Each pump tube, 2.3 mm thick, carries a stop ring of 4.5 mm diameter and 3 mm length, and a small holder must catch that ring against a pull of 3.6 N. The holder lies on the floor of a tray, with the tube's middle 7.15 mm above that floor. In half of the places it stands between guides 7.6 mm apart, under a lid 9.9 mm above the floor, and an M2 x 20 screw, 3 mm above the floor and parallel to the tube, pulls it away from the pump to trim the stretch. In the other half it has no screw and leans on the tray's wall on the pump's side, which is notched for the tube. Tubes are laid in from above, everything is autoclaved at 121 °C, and sixteen a machine make 16,000 a year.

At 16,000 a year a moulded block is the obvious choice, in PP with 30% glass, which bears steam. It is 7 mm wide, 9.7 mm high and 12 mm long.

The tube lies in a 2.35 mm hole under a 1.5 mm slot, open at the top. It squeezes through the slot and cannot jump out. Its ring is then pulled into a socket 4.2 mm wide and 2 mm deep, on the side away from the pump, so the load itself seats it. Beside the slot the socket's rim is only about 0.5 mm thick, but the socket's floor takes the pull.

The tube pulls 4.15 mm above the screw, which tips the block. Over its 12 mm length that becomes 3.6 x 4.15 / 12 = 1.2 N against the lid.

The M2 thread is 6 mm long, on the screw's side. The other half of the hole is opened to 2.3 mm, so the screw passes freely. The same block serves where there is no screw.

The part in CadQuery (millimetres):

```python
"""Anchor for a pump tube's stop ring. x is the height above the tray's floor; z runs along the tube, away from the pump."""

import cadquery as cq

TUBE_D = 2.3
TUBE_STOP = (4.5, 3)
ANCHOR, ANCHOR_TUBE, ANCHOR_SCREW, ANCHOR_THREAD, SOCKET = (7, 12, 9.7), 7.15, 3, 6, 2


def anchor_blank():
    profile = cq.Sketch().rect(ANCHOR[2], ANCHOR[0]).vertices().fillet(0.8)
    blank = (
        cq.Workplane("XY", origin=(ANCHOR[2] / 2, 0, 0))
        .placeSketch(profile)
        .extrude(ANCHOR[1], taper=0.6)
    )

    tube = cq.Workplane("XY", origin=(ANCHOR_TUBE, 0, 0)).circle((TUBE_D + 0.05) / 2).extrude(ANCHOR[1])
    slot_length = ANCHOR[2] + 1 - ANCHOR_TUBE
    slot = (
        cq.Workplane("XY", origin=(ANCHOR_TUBE + slot_length / 2, 0, 0))
        .rect(slot_length, 1.5)
        .extrude(ANCHOR[1], taper=-0.6)
    )
    socket = (
        cq.Workplane("XY", origin=(ANCHOR_TUBE, 0, ANCHOR[1]))
        .circle((TUBE_STOP[0] - 0.3) / 2)
        .extrude(-SOCKET)
    )
    screw = cq.Workplane("XY", origin=(ANCHOR_SCREW, 0, 0)).circle(2.3 / 2).extrude(ANCHOR[1] - ANCHOR_THREAD)

    return (
        blank.cut(tube)
        .cut(slot)  # the tube snaps in here
        .cut(socket)  # and pulls its stop into this socket
        .cut(screw)
    )


def make_anchor():
    thread = cq.Workplane("XY", origin=(ANCHOR_SCREW, 0, 0)).circle(2 / 2).extrude(ANCHOR[1])
    return anchor_blank().cut(thread)


result = make_anchor()
```
